Two thrust bearings in an aluminium boss must be clamped by their outer rings, with about 3.5 kN plus up to 2,260 N of screw thrust. The datum is the outer face of the last ring, 28 mm across: the boss, threaded M35 x 1, ends 0.5 mm behind it and meets a wider step 6.5 mm behind it, while in front a 21 mm nut turns with the screw and a 30 mm coupling begins at 5.2 mm. A bracket with a 40 mm bore has to pass over the part afterwards; 1,200 are needed each year, for dry indoor use.

The 40 mm bore and the M35 thread leave little room for a wall, so I choose C45 steel. At 39.5 mm outside, the skirt is 2.25 mm thick over the thread. It is 6 mm long and stops 0.5 mm short of the step, so only the rings stop the cap.

The lip is 3 mm thick, which leaves 2.2 mm to the coupling. Its 24 mm opening clears the turning nut by 1.5 mm all round. Taken as a simple cantilevered ring, it bends to 5,760 × 4.75 / (π × 35.4 × 3² / 6) = about 160 MPa, which steel carries.

Thread and seat are turned in one chucking, so the lip presses evenly. Spanner flats on the lip would be only 3 mm deep. Four 3 mm holes on a 31 mm circle take a pin socket instead.

CAD program (CadQuery, mm):

```python
"""Bearing cap. The lip bears on the outer ring at z = 0, and the threaded skirt points to -z."""

import cadquery as cq

MOUTH = 0.2  # countersink of a tapped hole, beyond its thread
EDGE = 0.3  # broken edges
LIP_T, LIP_BORE = 3, 24  # thickness and opening of the lip
BOSS_D = 35
THREAD_RELIEF = 1.5
BEARING_CAP_D, SKIRT_L, SKIRT_RELIEF_D = 39.5, 6, 35.4  # tightened to 20 N m with threadlocker, for 3.5 kN on the rings
PIN_HOLES, PIN_HOLE_D, PIN_PCD = 4, 3, 31  # for a pin socket


cap = (
    cq.Workplane("XY", origin=(0, 0, -SKIRT_L))
    .circle(BEARING_CAP_D / 2)
    .extrude(SKIRT_L + LIP_T)
    .edges("%CIRCLE")
    .chamfer(EDGE)
    .faces(">Z")
    .workplane()
    .hole(LIP_BORE)
)
cap = (
    cap.cut(cq.Workplane("XY").circle(BOSS_D / 2).extrude(-SKIRT_L))
    .faces("<Z")
    .edges(cq.selectors.RadiusNthSelector(0))
    .chamfer(MOUTH)
)
cap = cap.cut(cq.Workplane("XY").circle(SKIRT_RELIEF_D / 2).extrude(-THREAD_RELIEF))
cap = (
    cap.faces(">Z")
    .workplane(origin=(0, 0, LIP_T))
    .polarArray(PIN_PCD / 2, 0, 360, PIN_HOLES)
    .hole(PIN_HOLE_D, LIP_T)
)

result = cap
```
